Our fuse switch plugs onto a slotted busbar, and each of its three phases needs a contact for that: 120,000 a year.

The bar has slots 15 mm long at 4.5 mm pitch, with copper webs 2 mm thick between them. In front of it lies a cover 2.2 mm thick, with slots at the same pitch. The contact may use two neighbouring slots. From the board's face there are 12 mm of free depth.

On the switch's side, the contact is joined to the rear face of a flat copper track, at least 9.2 mm wide, which lies 1.5 mm in front of the board's face. It passes through an opening in the moulded rear wall, 7.6 mm wide and 12.4 mm high.

The load is 125 A without a break. The switch is put on and taken off by hand, on a dead board, and is swung in from below, so the contact must find the web by itself. The bar is a good heat sink, but the fuses in front are warm.

A 2 mm web between two slots can be gripped from both sides, so the contact is a U of 1 mm strip, 12 mm high in the 15 mm slots. It has to stay springy when warm and conduct as well; beryllium copper of high conductivity does both.

The legs close to 1.6 mm at 7.3 mm depth, so the web spreads each by 0.2 mm. The tips flare to 3.3 mm to find the web and end at 10 mm, 2 mm short of the slot's floor.

Two slits divide each leg into three fingers, which settle on the web one by one. The slits are 1 mm wide, as wide as the strip is thick, so that their punches last. Six fingers of 3.33 x 1 mm make 20 mm², 6.3 A/mm². That is high, and relies on the bar for cooling; it has to be tested.

The bent foot is 6.75 mm wide and passes the wall's opening. But it is widest 1.5 mm inside the board, and two of the bar's slots with their web span only 2.5 + 2 + 2.5 = 7 mm: in cover slots of the same width it has 0.12 mm a side. So the corners of the foot's centre line lie 3.8 mm from the middle; at 4.2 mm the foot would be 7.2 mm wide and bind by 0.1 mm a side. Its fit in the cover's slots is to be tried. It is laser-welded to the track, then silvered. A multi-slide forms the 120,000 a year.

CAD program (build123d, mm):

```python
"""Plug contact. Six fingers, 1.6 open, that grip the web of 2 between two slots of a busbar"""

from build123d import *

PLUG_DEPTH = 10
WALL = 1.5
DRAFT = 0.5
FRONT = Plane.XZ
PLUG_T, PLUG_R, PLUG_W, PLUG_SLIT = 1, 2, 12, 1
PLUG_FINGER = (PLUG_W - 2 * PLUG_SLIT) / 3
PITCH = 4.5


def mirrored(half):
    """A symmetric run of points from its right half."""
    return [(-p[0], *p[1:]) for p in half[::-1]] + half


def rect(u0, u1, v0, v1, r=0):
    return [(u0, v0, r), (u1, v0, r), (u1, v1, r), (u0, v1, r)]


def outline(points):
    """A face through corners (u, v), rounded corners (u, v, r) or arcs (through u, v, to u, v)."""
    with BuildSketch() as sketch:
        with BuildLine():
            if all(len(p) < 4 for p in points):
                FilletPolyline([p[:2] for p in points], radius=[sum(p[2:]) for p in points], close=True)
            else:
                for a, b in zip(points, points[1:] + points[:1]):
                    if len(b) == 4:
                        ThreePointArc(a[-2:], b[:2], b[2:])
                    elif a[-2:] != b:
                        Line(a[-2:], b)
        make_face()
    face = sketch.face()
    return face if face.normal_at().Z > 0 else -face


def pad(points, start, end, mode=Mode.ADD, on=FRONT, draft=DRAFT, pair=False):
    """Extrudes an outline from start to end, narrowing by the draft; pair repeats it on the other side."""
    solid = Solid.extrude(outline(points), (0, 0, abs(end - start)))
    if draft:
        solid = solid.draft(solid.faces().filter_by(Plane.XY, reverse=True), Plane.XY, draft)
    solid = on.offset(start) * (solid if end > start else solid.mirror(Plane.XY))
    return solid if mode == Mode.PRIVATE else add([solid, solid.mirror(Plane.YZ)] if pair else solid, mode=mode)


def pocket(points, mouth, floor, **how):
    return pad(points, mouth, floor, Mode.SUBTRACT, **how)


# The foot's bends, 6.75 wide, enter two slots and their web, 7 wide
PLUG_CONTACT = mirrored([(3.8, WALL - PLUG_T / 2), (1.14, -7.3), (2.1, 0.18 - PLUG_DEPTH)]), PLUG_T, PLUG_R


def strip(form, w0, w1):
    """A bent strip with its centre line in XY and its width along Z."""
    points, thick, radius = form
    ways = [(Vector(b) - a).normalized() for a, b in zip(points, points[1:])]
    left, right = [], []
    for point, a, b in zip(points, ways[:1] + ways, ways + ways[-1:]):
        mitre, turn = (a + b).rotate(Axis.Z, 90) * (thick / 2 / (1 + a.dot(b))), a.cross(b).Z
        for skin, s in ((left, 1), (right, -1)):
            corner = mitre * s + point
            skin.append((corner.X, corner.Y, 0 if a is b else radius + thick * (turn * s < 0)))
    pad(left + right[::-1], w0, w1, on=Plane.XY, draft=0)


def notch(d0, d1, z0, z1, w0, w1):
    pocket(rect(d0, d1, z0, z1), w0, w1, on=Plane.XY, draft=0)


with BuildPart() as plug:
    strip(PLUG_CONTACT, -PLUG_W / 2, PLUG_W / 2)
    for s in (-1, 1):
        notch(-PITCH, PITCH, -PLUG_DEPTH - 1, -3, s * PLUG_FINGER / 2, s * (PLUG_FINGER / 2 + PLUG_SLIT))

result = plug.part
```
